Under a sample plate a hot block rises 25 mm to touch the wells. This part carries the block on two guide rods and is driven by a screw beside them.

- Datum: middle of the block x = y = 0; underside of this part z = 0.
- Block: 74 x 110, with M3 threads facing down at x = ±24, y = ±40. Its heating mat can reach 115 °C. Insulating sleeves, 8 long, stand between block and this part.
- Rods: 8 h6, hanging down at x = 0, y = -28 and 42, running in ball bushes. They must stay fixed in this part.
- Nut at x = 0, y = -66: stem 10.2, flange 22 on top, holes at x = ±8.
- Drive: 80 N, 200 N if it jams.
- At rest a shelf lies 5 below, and an optical switch looks up from 2 below at x = 18, y = 8.
- 150 a year.

With only 5 mm above the shelf, nothing may hang below except the rods and the nut's stem. A flat 6 mm aluminium plate does it, laser-cut, with its holes drilled and reamed in a jig.

The rods are pressed into 7.97 holes over the full thickness. The screw sits 38 mm outside the nearer rod, so a jam at 200 N bends the plate there with 7600 N mm. Its width of 68 less the hole gives a modulus of 360 mm³ and 21 MPa, which is low for this alloy.

The outline is 68 wide along the block and tapers to a nose round the nut, 132 long in all. The nose has a 10.5 hole for the nut's stem and two M3 threads for its flange. Four screws pass up through the plate and the insulating sleeves into the block. Their heads are countersunk to keep the underside flat. That same flat underside is the target for the home switch.

The part in CadQuery (millimetres):

```python
"""Heater carrier, drawn about the axis of the plate's turntable, with z from the bench: the brief's datum lies at x = -100, y = 0, z = 210."""

import cadquery as cq

CLEAR = {2: 2.4, 2.5: 2.9, 3: 3.4, 4: 4.5, 5: 5.5, 6: 6.6, 8: 9}
PRESS = 0.03  # twice the scatter of a reamed hole and a ground pin together
NEST_R = 100
HEATER_SCREW = (-NEST_R, -66)
HEATER_Z = 210
HEATER_RODS = [(-NEST_R, -28), (-NEST_R, 42)]
HEATER_ROD = (8, 90)

x, y = HEATER_SCREW
part = (
    cq.Workplane("XY", origin=(0, 0, HEATER_Z))
    .polyline([(x - 34, 52), (x - 34, -50), (x - 14, y - 14), (x + 14, y - 14), (x + 34, -50), (x + 34, 52)])
    .close()
    .extrude(6)
    .edges("|Z and (<X or >X)")
    .fillet(6)
    .edges("|Z and <Y")
    .fillet(8)
)

# The nut's seat with its threads, and the rods
part = (
    part.faces(">Z")
    .workplane(origin=(0, 0, HEATER_Z + 6))
    .pushPoints([HEATER_SCREW])
    .hole(10.5)
    .pushPoints([(x - 8, y), (x + 8, y)])
    .hole(3)
    .pushPoints(HEATER_RODS)
    .hole(HEATER_ROD[0] - PRESS)
)

# The heater's countersunk screws, from below
part = (
    part.faces("<Z")
    .workplane(origin=(-NEST_R, 0, HEATER_Z))
    .rarray(2 * 24, 2 * 40, 2, 2)
    .cskHole(CLEAR[3], 2 * 1.12 * 3, 90)
)

result = part
```
